At the tip of an aircraft's wing panel a winglet plugs on by hand and is kept by one lock screw. The rib that receives it is yours.

Datum: the winglet's inner face, the leading edge there and the chord plane.
- The section is 229 mm long and 13% thick, with 0.6 mm skins that end 0.6 mm short of the datum.
- Two 6 mm pins reach 24 mm into the panel, 30 and 90 mm aft, 1.2 mm above the chord plane.
- The front pin has a groove 3.8 mm wide, centred 15 mm inboard. The lock comes down on it from above: M4 thread, then a 3 mm dog. The dog's tip seats on the groove's floor at height 3.4, and the head's underside then lies at 16.4, clear of the rib. The upper skin has a 14 mm hole round the lock.
- An elevon ends 36 mm inboard and swings 25 degrees each way, on a hinge line under the upper skin that is swept back 16 degrees. Stay clear of it.

Side load at 120 km/h gives 5.4 N m at the joint. Rain and dust get in when the winglet is off. 60 a year.

Each pin takes half the moment, 2.7 N m, over 24 mm of hole. The peak bearing pressure is 6 × 2,700 / (6 × 24²) = 4.7 MPa, which PA12 carries without metal bushes. Sintering also gives the curved outline that bonds to both skins.

The rib is a shallow box 32 mm deep, open toward the winglet. A 2 mm web closes its inner end, 3 mm clear of the elevon at rest, and lips 1.1 mm thick give the skins a wide bond. As the hinge is swept, the elevon's lower edge comes up to 2.4 mm nearer at 25 degrees down, which leaves about 0.6 mm. A block 12 mm wide joins the front pin's hole to the lock above it, so the lock's thrust stays local. The rear pin has an 11 mm boss on a 2 mm wall.

The holes are 6.2 mm wide with chamfered mouths, so that cold fingers find them.

Round both pins, 11 mm bosses stand out to the datum. The winglet stops on these rather than on the thin skins, and its groove then lies under the dog. The lock's boss takes an M4 insert, as it is turned at every rigging.

CAD program (build123d, mm):

```python
"""Right tip rib, in the wing panel's frame: x outboard from the panel's root, y aft from the aircraft's nose, z up from the chord plane.

The brief's datum lies at x = 1300, y = 806, z = 0.
"""

import math
from bisect import bisect
from functools import cache
from build123d import *

GLUE = 0.1
SKIN, SHELL = 0.6, 1.2
DRAFT = 3
CENTRE_FOIL = (200, 500, 0.13, 0.15, 1.0)
ROOT_FOIL = (299, 430, 0.13, 0.15, 1.0)
TIP_FOIL = (806, 229, 0.13, 0.13, 0.5)
JOINT_X = 225
PANEL = 1300
TIP_SEAM = 0.6
RIB_WEB = 2
TIP_RIB_X = 1267
TIP_RIB_LIP = 1.1
TIP_LOCK_X = 1285
TIP_LOCK_Z = 16.1
LOCK_THREAD = 6
LOCK_DOG_D = 3
LOCK_LENGTH = 13
LOCK_BOSS_D = 13
TIP_PIN_D = 6
TIP_PIN_IN = 24
TIP_PIN_Y = 836
TIP_PIN_PITCH = 60
TIP_PIN_Z = 1.2
TIP_STOP_D = 11
HULL = [(156, 66, 66, 66, 2, 2), (200, 65, 66, 75, 2.2, 2.3), (270, 65, 65, 90, 3, 3.1), (340, 66, 64, 96, 3.6, 3.8),
        (560, 68, 63, 96, 3.7, 3.8), (700, 70, 62, 86, 3.4, 3.4), (785, 69, 60, 75, 3.1, 3.1), (870, 62, 56, 63, 3, 2.8),
        (962, 56, 51, 52, 2.8, 2.5), (1005, 48, 46.5, 46, 2.4, 2.3), (1052, 41, 41, 41, 2, 2), (1114, 35, 35, 35, 2, 2)]
FILLET_X, FILLET_FROM, FILLET_TO = 104, 184, 709  # where the wing fillet leaves the stub, and its ends on the fuselage
FILLET_RISE, FILLET_DROP, FILLET_AFT = 1.3, 2.1, 15
CUT, KEEP = Mode.SUBTRACT, Mode.INTERSECT
UPPER, LOWER = 1, -1


def sin(degrees):
    return math.sin(math.radians(degrees))


def cos(degrees):
    return math.cos(math.radians(degrees))


def tan(degrees):
    return math.tan(math.radians(degrees))


def steps(start, end, count):
    return [start + (end - start) * k / count for k in range(count + 1)]


def row_at(rows, at):
    """The row between the given ones, on curves that never overshoot them."""
    rates = [[(v - u) / (b[0] - a[0]) for u, v in zip(a, b)] for a, b in zip(rows, rows[1:])]
    slopes = [rates[0], *([2 * p * q / (p + q) if p * q > 0 else 0 for p, q in zip(a, b)] for a, b in zip(rates, rates[1:])), rates[-1]]
    k = min(max(bisect([r[0] for r in rows], at) - 1, 0), len(rows) - 2)
    h = rows[k + 1][0] - rows[k][0]
    t = (at - rows[k][0]) / h
    return [(1 + 2 * t) * (1 - t) ** 2 * a + t * (1 - t) ** 2 * h * p + t * t * (3 - 2 * t) * b + t * t * (t - 1) * h * q
            for a, b, p, q in zip(rows[k], rows[k + 1], slopes[k], slopes[k + 1])][1:]


def foil(section, u, face, edge):
    """y and z on a wing section: NACA four-digit thickness on a reflexed camber line. u runs from 0 to 1 as the root of the chord's share."""
    lead, chord, thick, camber, reflex = section
    s = u * u
    half = 5 * thick * (0.2969 * u - 0.126 * s - 0.3516 * s ** 2 + 0.2843 * s ** 3 - 0.1036 * s ** 4)
    return lead + chord * s, chord * (camber * s * (1 - s) * (1 - s / reflex) + face * half) + face * edge * s


def panel_at(x, u, face):
    root, tip = Vector(0, *foil(ROOT_FOIL, u, face, SKIN + 0.3)), Vector(PANEL, *foil(TIP_FOIL, u, face, SKIN + 0.3))
    return root + (tip - root) * (x / PANEL)


def stub_at(x, u, face):
    centre, root = Vector(0, *foil(CENTRE_FOIL, u, face, SHELL + 0.3)), Vector(JOINT_X, *foil(ROOT_FOIL, u, face, SHELL + 0.3))
    return centre + (root - centre) * (x / JOINT_X)


def hull_at(y, u, face):
    """A point of the fuselage: u runs from its right side over the top or the belly to its left."""
    half, top, bottom, *square = row_at(HULL, y)
    high, n = (top, square[0]) if face == UPPER else (bottom, square[1])
    c, s = cos(180 * u), sin(180 * u)
    r = (abs(c) ** n + abs(s) ** n) ** (-1 / n)
    return Vector((half - tan(DRAFT) * min(n - 2, 1) * high * s * r) * c * r, y, face * high * s * r)


def hull_side(y, z):
    """The fuselage's half width at a height."""
    half, top, bottom, *square = row_at(HULL, y)
    high, n = (top, square[0]) if z > 0 else (bottom, square[1])
    return (half - tan(DRAFT) * min(n - 2, 1) * abs(z)) * (1 - abs(z / high) ** n) ** (1 / n)


def fillet_at(t, u, face):
    """The wing fillet: a parabola from the stub (t = 0) to just under the fuselage's skin (t = 1)."""
    s, foot = u * u, stub_at(HULL[0][1], u, face)
    y = FILLET_FROM + (FILLET_TO - FILLET_FROM) * s
    z = foot.Z * (FILLET_RISE if face == UPPER else FILLET_DROP) + (face == UPPER) * FILLET_AFT * 10 * s ** 3 * (1 - s)
    slope = hull_side(y, z - 0.5) - hull_side(y, z + 0.5)
    corner = stub_at(hull_side(y, z) + slope * (z - foot.Z) + 1, u, face)
    return stub_at(FILLET_X, u, face) * (1 - t) ** 2 + corner * (2 * t * (1 - t)) + Vector(hull_side(y, z) - 1.2 * math.hypot(1, slope), y, z) * t * t


def normal_at(surface, at, u, face):
    """Points out of the surface."""
    along = surface(at + 1e-3, u, face) - surface(at - 1e-3, u, face)
    across = surface(at, u + 1e-4, face) - surface(at, u - 1e-4, face)
    return along.normalized().cross(across.normalized()).normalized() * (-face if surface is fillet_at else face)


def under(surface, at, u, face, inset, thick=0.0):
    """The point inset under a surface, within the plane of its section; a plate of that thickness clears it at both faces."""
    point, normal = surface(at, u, face), normal_at(surface, at, u, face)
    if surface is fillet_at:
        return point - normal * inset
    square = Vector(0, 1, 0) if surface is hull_at else Vector(1, 0, 0)
    lean = normal.dot(square)
    return point - (normal - square * lean) * ((inset + abs(lean) * thick / 2) / (1 - lean * lean))


def spline(points):
    return Edge.make_spline(points, parameters=list(range(len(points))))


def wing_loop(upper, lower, rounded=0.0):
    """A closed section from its two faces, each from the leading edge aft; the trailing edge is square, or rounded so far beyond them."""
    tail = spline([upper[-1], (upper[-1] + lower[-1]) / 2 + Vector(0, rounded), lower[-1]]) if rounded else Edge.make_line(upper[-1], lower[-1])
    return Wire([spline(upper), tail, spline([upper[0], *lower[1:]])])


def wing_points(surface, at, inset=0.0, thick=0.0, start=0.0, end=1.0):
    return [[under(surface, at, u, face, inset, thick) for u in steps(math.sqrt(start), math.sqrt(end), 16)] for face in (UPPER, LOWER)]


@cache
def panel(inset=0.0):
    """The right wing panel in its own frame, or the room inside it; it runs a little past both ends."""
    short, rounded = SKIN + 16 * max(inset - SKIN, 0), 0 if inset else SKIN
    ends = ((-5, ROOT_FOIL), (PANEL + 5, TIP_FOIL))
    return Solid.make_loft([wing_loop(*wing_points(panel_at, x, inset, end=1 - short / section[1]), rounded) for x, section in ends], ruled=True)


OUT = Rot(0, 90, 0)
TIP_LOCK_AT = Pos(TIP_LOCK_X, TIP_PIN_Y, TIP_LOCK_Z)
TIP_PINS = [Pos(PANEL, TIP_PIN_Y + k * TIP_PIN_PITCH, TIP_PIN_Z) * OUT * Rot(0, 0, 90) for k in (0, 1)]


def block(x0, x1, y0, y1, z0, z1):
    return Solid.make_box(x1 - x0, y1 - y0, z1 - z0, Plane((x0, y0, z0)))


def barrel(place, diameter, start, end):
    """A cylinder along the place's z."""
    return Solid.make_cylinder(diameter / 2, end - start, Plane(place * Pos(0, 0, start)))


def bore(places, diameter, start, end):
    add([barrel(place, diameter, start, end) for place in places], mode=CUT)


def boss(places, diameter, start, end):
    add([barrel(place, diameter, start, end) for place in places])


def lead_in(places, diameter, size=0.5):
    """Chamfers the mouth of a bore that goes down from each place."""
    add([Solid.make_cone(diameter / 2 - 0.1, diameter / 2 + size, size + 0.1, Plane(place * Pos(0, 0, -size - 0.1))) for place in places], mode=CUT)


@cache
def make_right_tip_rib():
    end = PANEL - TIP_SEAM
    with BuildPart() as rib:
        add(block(TIP_RIB_X, end, 0, 1200, -60, 60))
        add(panel(SKIN + GLUE), mode=KEEP)
        for front, back in ((0, TIP_PIN_Y - 6), (TIP_PIN_Y + 6, TIP_PIN_Y + TIP_PIN_PITCH - 1), (TIP_PIN_Y + TIP_PIN_PITCH + 1, TIP_PIN_Y + 175)):
            add(block(TIP_RIB_X + RIB_WEB, end + 1, front, back, -60, 60) & panel(SKIN + GLUE + TIP_RIB_LIP), mode=CUT)
        boss(TIP_PINS[1:], TIP_STOP_D, TIP_RIB_X + 1 - PANEL, -1)
        boss([TIP_LOCK_AT], LOCK_BOSS_D, -8, 0)
        boss(TIP_PINS, TIP_STOP_D, -2, 0)  # across the seam: pushed home on them, the winglet has its groove under the lock
        bore(TIP_PINS, TIP_PIN_D + 0.2, -TIP_PIN_IN - 1, 1)
        lead_in(TIP_PINS, TIP_PIN_D + 0.2)
        bore([TIP_LOCK_AT], 5, -LOCK_THREAD - 1, 0)
        bore([TIP_LOCK_AT], LOCK_DOG_D + 0.3, -LOCK_LENGTH - 1, 0)
    return rib.part


result = make_right_tip_rib()
```
